An air regulator is pushed from behind through a 30.5 mm hole in sheet up to 3 mm thick, and this part holds it there. The regulator offers an M30x1.5 male thread that stands 10.5 mm above the shoulder on which the sheet rests; above it sits a knob 28.1 mm across its ribs, which stays on during fitting. Turning the knob puts up to 0.8 Nm on the joint. It is tightened by hand or with a hook spanner, indoors at 5 to 50 °C; 100,000 are made a year.

Holding 0.8 Nm by friction on both sides of the sheet takes only 0.8 / (2 × 0.2 × 0.017 m) = 118 N of clamping. A plastic thread does that easily, so I mould the nut in acetal, thread included, with no machining.

The height is 7.5 mm: with 3 mm of sheet that uses exactly the 10.5 mm of thread, and all of the nut stays engaged. The thread's minor diameter of 28.4 mm just passes over the knob. An outside diameter of 37.5 mm leaves a ring 3.5 mm wide bearing on the sheet round the hole.

Twelve notches, 3.6 mm wide and 4.8 mm deep, give grip to fingers and a hold for the spanner. They are open at the top and stop short of the bearing face, which stays whole, and they draw straight out of the mould.

The model, in CadQuery:

```python
"""Panel nut."""

import cadquery as cq

PANEL_THREAD = 30
PANEL_NUT_D = 37.5
PANEL_NUT_H = 7.5
NOTCHES = 12

nut = (
    cq.Workplane("XZ")
    .polyline([
        (PANEL_THREAD / 2, 0),
        (PANEL_NUT_D / 2 + 0.05, 0),
        (PANEL_NUT_D / 2 - 0.05, PANEL_NUT_H),
        (PANEL_THREAD / 2, PANEL_NUT_H),
    ])
    .close()
    .revolve(360, (0, 0, 0), (0, 1, 0))
    .faces(">Z")
    .edges(cq.selectors.RadiusNthSelector(-1))
    .fillet(0.3)
)

nut = (
    nut.copyWorkplane(cq.Workplane("XY", origin=(0, 0, PANEL_NUT_H)))
    .polarArray(PANEL_NUT_D / 2, 0, 360, NOTCHES)
    .rect(2.6, 3.6)
    .cutBlind(-4.8, taper=1)
)

result = nut
```
